Oil comes back to a carrier's hydraulic tank full of air, close to where the pumps draw it. Something must make it take the long way.

Measure from the inner corner of rear wall and floor, at the tank's middle.

- The tank is 274 wide inside and 276 high.
- Its front wall slopes: 238 ahead at the floor, 320 ahead at 182 up.
- Oil returns at 36 l/min through the rear wall, 105 left and 80 up.
- A pump port is in the same wall, 50 right and 77 up.
- A strainer, 64 across, hangs 109 ahead at the middle.
- The drain is in the floor, 47 ahead at the middle. Both sides of the tank must empty through it.
- Hot mineral oil; nothing may flake off into it.
- One in each tank, 60 tanks a year.

A wall between the return and the pumps, fixed at the rear and open at the front, sends most of the oil forward and round. It is a flat piece of 3 mm S235, laser-cut and welded to floor and rear wall. It stays bare: oil protects it, and paint could flake. So could the scale of hot-rolled sheet, so it is cut from pickled sheet, and with nitrogen, which leaves no oxide on the edges.

- It is 197 long and 182 high, so it reaches past the strainer and about 100 above the return.
- The opening to the sloping front wall is 41 wide at the floor and 124 at the plate's top, about 15,000 mm². There 36 l/min moves at only 0.04 m/s, slow enough for bubbles to rise.
- It is meant to stand 50 left of the middle, which leaves 16 to the strainer.
- The lower rear corner is cut off by 15 x 15, so that the return side drains there too. The free upper corner is rounded to 20.

CAD program (CadQuery, mm):

```python
"""Tank baffle. The returning oil goes forward round it, and sheds its air, before it reaches the pumps. Its cut corner lets the tank drain.

Drawn lying flat: x runs rearward, y up and z to the left. The corner that the brief measures from is at x = -703, y = 118; z = 0 is the middle of the plate's thickness, 50 left of the tank's middle."""

import cadquery as cq

HULL_FLOOR = 112
TANK_BACK_X = -700
TANK_T = 3
TANK_LIP = 3
TANK_BAFFLE_X = -900
TANK_BAFFLE_TOP = 300

TANK_FLOOR = HULL_FLOOR + TANK_LIP

wall, floor = TANK_BACK_X - TANK_T, TANK_FLOOR + TANK_T
plate = (
    cq.Workplane("XY")
    .polyline([(TANK_BAFFLE_X, floor), (wall - 15, floor), (wall, floor + 15), (wall, TANK_BAFFLE_TOP), (TANK_BAFFLE_X, TANK_BAFFLE_TOP)])
    .close()
    .extrude(TANK_T / 2, both=True)
    .edges("|Z")
    .edges(cq.selectors.NearestToPointSelector((TANK_BAFFLE_X, TANK_BAFFLE_TOP, 0)))
    .fillet(20)
)

result = plate
```
